A parcel cabinet has lockers on both sides, back to back, in three columns. This piece is the wall between the left and right lockers of one column.

It stands in the cabinet's middle plane, between two upright partitions of 1.5 mm sheet that are 332.5 mm apart. The floor's top is the datum, and the ceiling's underside is 633.5 mm above it. Shelves come from both sides every 127 mm, at the same heights, and end 1.5 mm from the middle plane. In the next column a wall like this meets the other face of the same partition, in the same plane. Someone may push a parcel against it with 100 N. The parts must find their places without a jig before they are joined. Quantity: 300 a year.

Left to itself, a thin sheet 332.5 mm wide would bulge under a pushed parcel. Here it can't go far: after 0.75 mm it rests on the shelf edges of the lockers behind. Between two shelves the free span is then only 127 mm. With 100 N in the middle, a strip of that width and 1.5 mm thickness sees about 67 MPa and gives by less than 2 mm. So there 1.5 mm of 5052 is enough, the same sheet as the partitions, and it welds to them.

In the bottom and top lockers the wall's lower and upper edges need a hold of their own. If they only touched floor and ceiling, a flat parcel pushed along the floor with 100 N would bend the edge over the nearest shelf, 125.5 mm away; a strip 127 mm wide would see about 264 MPa, where 5052-H32 yields at about 190, and give by some 26 mm. So each of these edges has three tabs 30 mm wide, one in the middle and one 125 mm to either side. They are 2 mm long below and 1.5 mm above, as thick as floor and ceiling, and are welded into slots there. Between two tabs 95 mm of the edge stay free: with 100 N in the middle, a strip of that length and half as wide sees about 133 MPa and gives by some 2 mm.

The slots are asked of the designers of floor and ceiling: 30.3 x 1.8 mm, in the cabinet's middle plane, three for each wall in either sheet.

The piece is a laser-cut rectangle, 332.5 x 633.5 mm, with these six tabs and two more on each upright edge. Those on the upright edges are 30 mm wide and stand out 1.5 mm, so they end flush in the partition's slots and locate the wall for welding.

They are at 59 and 439 mm on one upright edge and at 184 and 564 mm on the other. As they are staggered, the walls of two neighbouring columns never need the same slot.

CAD program (CadQuery, mm):

```python
"""Spine. x runs along the wall and y up; the floor's top is at y = 676."""

import cadquery as cq

SIDES = (1, -1)
SHEET_T, SKIN_T = 1.5, 2  # the cabinet's floor is of the thicker sheet
FLOOR_Z, ROW, ROWS, COLUMN = 676, 127, 5, 334
CELL_W = COLUMN - SHEET_T
CEILING_Z = FLOOR_Z + ROWS * ROW - SHEET_T
TAB_W = 30
SPINE_TABS = ((735, 1115), (860, 1240))
DECK_TABS = (-125, 0, 125)  # into floor and ceiling


def tabbed(low, high, tabs):
    """A sheet as wide as a cell, with tabs that alternate with its neighbour's."""
    sheet = cq.Workplane("XY").moveTo(0, (low + high) / 2).rect(CELL_W, high - low).extrude(SHEET_T)
    return sheet.pushPoints(
        [(-s * CELL_W / 2, v) for s, places in zip(SIDES, tabs) for v in places]
    ).rect(2 * SHEET_T, TAB_W).extrude(SHEET_T)


wall = tabbed(FLOOR_Z, CEILING_Z, SPINE_TABS)
for edge, deck_t in ((FLOOR_Z, SKIN_T), (CEILING_Z, SHEET_T)):
    wall = wall.pushPoints([(x, edge) for x in DECK_TABS]).rect(TAB_W, 2 * deck_t).extrude(SHEET_T)

result = wall
```
